The electrics of a mobile wrapping robot sit on its steel deck, beneath a lid. This part carries them. Datum: lower back edge, mid-length; x along, y up, z forward (mm).

- Deck: M6 screws at x -120, 0, 120, z 24.
- Circuit board 160 x 150, centred x -62, y 160, on seven standoffs pressed into 4.2 mm holes.
- Controller at x 85, y 172, M4 at ±53 in x; contactor at x 85, y 58, M4 at ±30.
- Two 34 mm cable bushes in each end: z 66, y 62 and 185.
- A separate cover closes front and top. Once the machine is built, hands and tools reach it only from above. Its top rests at y 251, on M4 screws at x ±152, z 17. The cam of the lid's lock catches under a keeper screwed onto this top, which sets its height; a tug at the locked lid pulls the cover up there, near x 108, z 126.
- Room: 360 long, 110 deep, 255 high.
- Devices under 2 kg; vibration, dust. 300 a year.

The devices are fitted from the front before the cover goes on, so I leave front and top open. The box is one piece of 1.9 mm S235, laser cut and folded: a back 340 mm long, two ends 96 mm deep and 24 mm lips that stiffen their front edges.

The floor is a 40 mm flange, enough for the three deck screws. From it a tongue 100 mm wide runs forward and turns up. The cover's lower edge drops behind this lip, which leans out about 10 degrees to guide it, so no screw is needed down there. Two tabs, 22 mm wide, fold forward at the top for the cover's screws, which a driver reaches from above.

I reckon a hard tug at the locked lid as 150 N. The lip keeps the cover's lower edge from swinging out, so the tabs take little more than the pull itself: about 130 N on the right-hand one, 16 mm from its fold, make 2.1 N m, and it yields at 3.1. The floor is too weak. The pull acts 122 mm ahead of the edge on which the box tips, which makes 18 N m, most of it at the right-hand deck screw, where some 60 mm of fold yield at 8.5. So the box as drawn misses this need. It must be of 3 mm sheet, which yields there at 21 N m, with deck screws 2 mm longer; the top stays at y 251 and the cover at 1.9 mm.

M4 threads would be poor in 1.9 mm sheet, so those holes are 5.4 mm for self-clinching nuts. Relief gaps separate the folds at the lower corners.

The part in CadQuery (millimetres):

```python
"""Control box. Open above and in front. The cover's lower edge drops behind its tongue, and two tabs take the cover's screws."""

import math
import cadquery as cq


def sin(degrees):
    return math.sin(math.radians(degrees))


def cos(degrees):
    return math.cos(math.radians(degrees))


def folded(points, thickness, x, width):
    """Sheet bent once to the left, centred on x: one face runs through the points (y, z), and the metal lies to its left."""
    radius = 1.25 * thickness
    start, corner, end = [cq.Vector(*p) for p in points]
    before, after = [cq.Vector(-way.y, way.x).normalized() for way in (corner - start, end - corner)]
    inner = corner + (before + after) * (thickness / (1 + before.dot(after)))
    return (
        cq.Workplane("YZ", origin=(x - width / 2, 0, 0))
        .polyline([start, corner, end, end + after * thickness, inner, start + before * thickness])
        .close()
        .extrude(width)
        .edges(cq.selectors.NearestToPointSelector((x, corner.x, corner.y)))
        .fillet(radius + thickness)
        .edges(cq.selectors.NearestToPointSelector((x, inner.x, inner.y)))
        .fillet(radius)
    )


CLEAR = {3: 3.4, 4: 4.5, 5: 5.5, 6: 6.6, 8: 9, 10: 11, 12: 13, 16: 17}


def grid(xs, ys):
    return [(x, y) for x in xs for y in ys]


def pair(value):
    return -value, value


CLINCH = {4: 5.4, 5: 6.4, 6: 8.7}  # the hole for a self-clinching nut
SKIN = 1.9
SLAB = 7.94
DECK_Z = 259
DECK_TOP = DECK_Z + SLAB
GRIP_X = -227
SCOOP_PLANE = cq.Plane(origin=(GRIP_X, -337, 436), xDir=(1, 0, 0), normal=(0, -cos(16), sin(16)))
LOCK_PLANE = cq.Plane(SCOOP_PLANE.toWorldCoords((0, 88, 0)), SCOOP_PLANE.xDir, SCOOP_PLANE.zDir)
LOOM_HOLE = 34
BOX_X, BOX_HALF, BOX_BACK = -310, 170, -150  # the control box
BOX_FEET = [(BOX_X + x, BOX_BACK - 24) for x in (-120, 0, 120)]
CAM_DEEP, CAM_HALF = 36, 9  # the lock's cam
KEEPER_Z = math.ceil(LOCK_PLANE.toWorldCoords((0, CAM_HALF, -CAM_DEEP)).z)
BOX_TOP = KEEPER_Z - DECK_TOP - SKIN  # under the cover
BOX_DEEP, BOX_H, BOX_LIP = 96, BOX_TOP - 5, 24
BOX_WAYS = grid([66], (62, 185))  # depth and height, in both ends
BOX_SCREWS, BOX_TAB, BOX_TONGUE = grid(pair(BOX_HALF - 18), [17]), (22, 27), 100  # along the box and into it; width and reach of the tab under each; width of the tongue
POWER_AT = (-62, 160)
POWER_HOLES = grid(pair(74), pair(69)) + [(8, -69), (-21, 57.5), (14, 57.5)]
BOX_UNITS = {  # place, size, and half the distance between the two screws
    "Traction controller": ((85, 172), (90, 96, 34), 53),
    "Contactor": ((85, 58), (44, 56, 36), 30),
}


def ear_holes(units):
    return [(x + step, y) for (x, y), _, ear in units.values() for step in pair(ear)]


half, relief, hook = BOX_HALF, 2.25 * SKIN + 1, BOX_DEEP + 2 * SKIN
wide, reach = BOX_TAB
length = BOX_H - relief

# the base, its two ends and their lips
box = (
    cq.Workplane("XY", origin=(0, relief, 0))
    .box(2 * half, length, BOX_DEEP, centered=(True, False, False))
    .edges("|Y")
    .fillet(2.25 * SKIN)
)
inside = (
    cq.Workplane("XY", origin=(0, relief, SKIN))
    .box(2 * (half - SKIN), length, BOX_DEEP - 2 * SKIN, centered=(True, False, False))
    .edges("|Y")
    .fillet(1.25 * SKIN)
)
opening = cq.Workplane("XY", origin=(0, relief, BOX_DEEP / 2)).box(
    2 * (half - BOX_LIP), length, BOX_DEEP, centered=(True, False, False)
)
box = box.cut(inside).cut(opening)

# the flange, the tongue and the tabs
box = box.union(folded([(0, 40), (0, 0), (20, 0)], SKIN, 0, 2 * (half - relief - 2)))
box = box.union(folded([(20, hook + 3), (0, hook - 0.5), (0, 30)], SKIN, 0, BOX_TONGUE))
for x, _ in BOX_SCREWS:
    box = box.union(folded([(BOX_H - 20, 0), (BOX_TOP, 0), (BOX_TOP, reach)], SKIN, x, wide))

# the holes
feet = (
    cq.Workplane("XZ", origin=(0, 3, 0))
    .pushPoints([(x - BOX_X, BOX_BACK - y) for x, y in BOX_FEET])
    .circle(CLEAR[6] / 2)
    .extrude(6)
)
ways = (
    cq.Workplane("YZ", origin=(-half - 1, 0, 0))
    .pushPoints([(up, deep) for deep, up in BOX_WAYS])
    .circle(LOOM_HOLE / 2)
    .extrude(2 * half + 2)
)
screws = (
    cq.Workplane("XZ", origin=(0, BOX_TOP + 3, 0))
    .pushPoints(BOX_SCREWS)
    .circle(CLINCH[4] / 2)
    .extrude(6)
)
ears = (
    cq.Workplane("XY", origin=(0, 0, -15))
    .pushPoints(ear_holes(BOX_UNITS))
    .circle(CLINCH[4] / 2)
    .extrude(30)
)
power = (
    cq.Workplane("XY", origin=(*POWER_AT, -15))
    .pushPoints(POWER_HOLES)
    .circle(4.2 / 2)
    .extrude(30)
)
box = box.cut(feet).cut(ways).cut(screws).cut(ears).cut(power)

result = box
```
